A dosing head moves 96 pistons together, each in its own cylinder, by one plate. Distances are from the plate's top face, downwards.

- The plate is 7 mm thick, with a hole of 3.7 mm for each piston and a counterbore of 5.3 mm, 2.15 mm deep, at the top. A cap closes it from above. The piston must be free to shift sideways and find its seal.
- The seal is an O-ring in a seat 1.3 mm high. With the plate at its highest, the seat's lower edge is 46.8 mm away, and the piston must still fill the ring.
- With the plate at its lowest, a fixed stud lies 50 mm away and must not be touched.
- The cylinder's bore is 3.9 mm.
- Each piston displaces at least 200 µl in 23 mm of stroke.
- The force is at most 12 N. The surface slides in the seal on every dose, in humid air.
- 7,680 a year.

200 µl in 23 mm needs 8.7 mm², or a diameter of 3.33 mm. I choose 3.5 mm, a standard O-ring bore: 9.62 mm² x 23 = 221 µl, with 0.2 mm free all round in the cylinder.

The length is 49 mm. The lower end tapers over its last millimetre so that it enters the ring without cutting it, and the full diameter reaches 48 mm. That is 1.2 mm past the seat at the top of the stroke. At the bottom, 1 mm is left to the stud, or 0.85 if the head drops through its play.

The head is 5 mm across and 2 mm thick. It has 0.15 mm of play in height and lets the shank move 0.1 mm to each side.

At this number the blank is headed from 304 wire. The head takes about 4 mm of wire, little more than one diameter, so it is a light upset. The shank is then ground centreless, for size and for a surface that spares the seal.

CAD program (FreeCAD, mm):

```python
"""Piston."""

import FreeCAD as App
import Part
from FreeCAD import Vector

PISTON_D = 3.5
PISTON_L = 49
PISTON_HEAD = (5, 2)

r = PISTON_D / 2
tip = Part.makeCone(r - 0.4, r, 1, Vector(0, 0, -PISTON_L))
rod = Part.makeCylinder(r, PISTON_L - 1 - PISTON_HEAD[1], Vector(0, 0, 1 - PISTON_L))
head = Part.makeCylinder(PISTON_HEAD[0] / 2, PISTON_HEAD[1], Vector(0, 0, -PISTON_HEAD[1]))
piston = rod.multiFuse([tip, head]).removeSplitter()

result = piston
Part.show(result)
```
